One pin on each side joins a robot's forearm to its arm, and also carries the upper end of a spring can. Distances run outward from the robot's mid-plane, in mm.

- Taper bearing, bore 60, at 82 to 105, set by a 1 mm shim on its outer side. A lip seal for an 80 mm shaft runs at 108 to 118, its lip outward, near 116, so that old grease can leave. A cap closes the room behind it at 76; grease must reach that room from outside.
- Arm ear: bore 80 from 125 to 192, with eight M8 threads on a 120 circle in its outer face.
- Can bearing: bore 25, at 280 to 310, held by an end washer on an M10 screw.
- The can's side passes at 208, from 60 mm off the pin's axis outward.
- Loads: 45 kN on the taper bearing, estimated; 7.9 kN on the can bearing.
- The pin goes in from outside. Scale dust.
- 3,000 a year.

Going in from outside means that diameters must grow outward as far as the flange: 60 mm for the bearing, 80 mm in the ear, then a 150 mm flange for the eight screws. The flange ends at 206 mm, 2 mm short of the can, so the screw heads are sunk into it.

Outside it a 56 mm neck leads to the 25 mm journal. The can bends the journal's root with 7,900 x 15 N mm, or 77 MPa, and the neck at the flange with 41 MPa. The taper bearing puts 45,000 x 31.5 / 50,300 = 28 MPa into the pin at the ear's mouth. These loads change with every swing and the steps raise stress, so I choose 42CrMo4, turned.

A 14 mm bore from the inner end meets a drilling in the neck, with an M6 thread for a nipple. The journal ends 0.3 mm short, so the washer clamps the bearing.

Two sizes follow from the pin's way in, through a bearing and a seal that already stand in the forearm. The taper bearing's seat is 60 g6, 59.971 to 59.990 mm, so that the ring slides and the shim sets the bearing. With a press fit, at 60.04 mm, the pin would drive the ring hard against its rollers before the shim touches it. The 80 mm step begins with a cone, from 75.5 mm at 106 to the full diameter at 112, and the seal's lip runs beyond it, near 116. A 0.5 mm chamfer alone would leave 79 mm at the step's face, which can cut the lip as the pin goes in.

The model, in FreeCAD:

```python
"""Elbow pin."""

import math
import FreeCAD as App
import Part
from FreeCAD import Vector

X, Z = Vector(1, 0, 0), Vector(0, 0, 1)

BORED = 19  # turned holes from this size are bored and chamfered, smaller ones only drilled
TAP_RUNOUT = 2  # pitches of core hole under a blind thread


def polar(r, angle):
    return r * math.cos(math.radians(angle)), r * math.sin(math.radians(angle))


def ring(d, count):
    """Spots evenly spaced on a circle; the first lies half a step from x."""
    return [polar(d / 2, 180 / count + 360 * k / count) for k in range(count)]


def contour(steps, start):
    """The points (radius, z) along a list of steps."""
    points = []
    for d, end, *last in steps:
        points += [Vector(d / 2, 0, start), Vector((last or [d])[0] / 2, 0, end)]
        start = end
    return points


def half_section(outside, inside, start, edge=0.5):
    """The outline (radius, z) of a turned piece, with its outside corners chamfered."""
    corners = contour(outside, start) + contour(inside, start)[::-1]
    corners = [p for k, p in enumerate(corners) if p != corners[k - 1]]
    points = []
    for k, here in enumerate(corners):
        back, ahead = corners[k - 1] - here, corners[(k + 1) % len(corners)] - here
        drilled = any(2 * here.x == d < BORED for d, *_ in inside)
        broken = not drilled and back.cross(ahead).y > 0 and min(back.Length, ahead.Length) > 2 * edge
        points += [here + way.normalize() * edge for way in (back, ahead)] if broken else [here]
    return points


SLIP = 0.04  # play of a spigot in a bored seat, taken off the shaft
FLOAT = 0.02  # play in a bearing ring that must slide, taken off the shaft: the middle of g6

BALANCER_Y = 295
EYE_T = 30
JOURNAL = [(31, BALANCER_Y - EYE_T / 2), (25, BALANCER_Y + EYE_T / 2 - 0.3)]
JOURNAL_END = JOURNAL[1][1]
EAR_OUT = 192

# Each step is (diameter, up to z); a cone adds its last diameter.
# The taper bearing's ring slides on the first step, so that the shim sets it; a cone leads the next step into the seal
OUTSIDE = [(60 - FLOAT, 106), (75.5, 112, 80 - SLIP), (80 - SLIP, EAR_OUT), (150, 206), (56, 276), *JOURNAL]
INSIDE = [(14, 232), (0, JOURNAL_END)]

points = half_section(OUTSIDE, INSIDE, 80)
piece = Part.Face(Part.makePolygon(points + points[:1])).revolve(Vector(0, 0, 0), Z, 360)

# M8 pin screws, with their heads sunk in the flange
ELBOW_PIN_SCREWS = []
for x, y in ring(120, 8):
    ELBOW_PIN_SCREWS.append(Part.makeCylinder(9 / 2, 5.5 + 8.5, Vector(x, y, 197.5 - 5.5)))
    ELBOW_PIN_SCREWS.append(Part.makeCylinder(15 / 2, 8.5, Vector(x, y, 197.5)))

# M10 retainer screw, 20 deep, over its core hole
pitch = 1.5
core_depth = 20 + TAP_RUNOUT * pitch
JOURNAL_THREAD = [
    Part.makeCylinder((10 - pitch) / 2, core_depth, Vector(0, 0, JOURNAL_END - core_depth)),
    Part.makeCylinder(10 / 2, 20, Vector(0, 0, JOURNAL_END - 20)),
]

# A drilling through the thick wall, with an M6 thread for a grease nipple at its mouth
over = 1  # the cutters start outside the wall
mouth = Vector(-28 - over, 0, 226)
ELBOW_PIN_PORT = [
    Part.makeCylinder(5 / 2, 24 + over, mouth, X),
    Part.makeCylinder(6 / 2, 8 + over, mouth, X),
]

for cut in [*ELBOW_PIN_SCREWS, *JOURNAL_THREAD, *ELBOW_PIN_PORT]:
    piece = piece.cut(cut)

result = piece.removeSplitter()
Part.show(result)
```
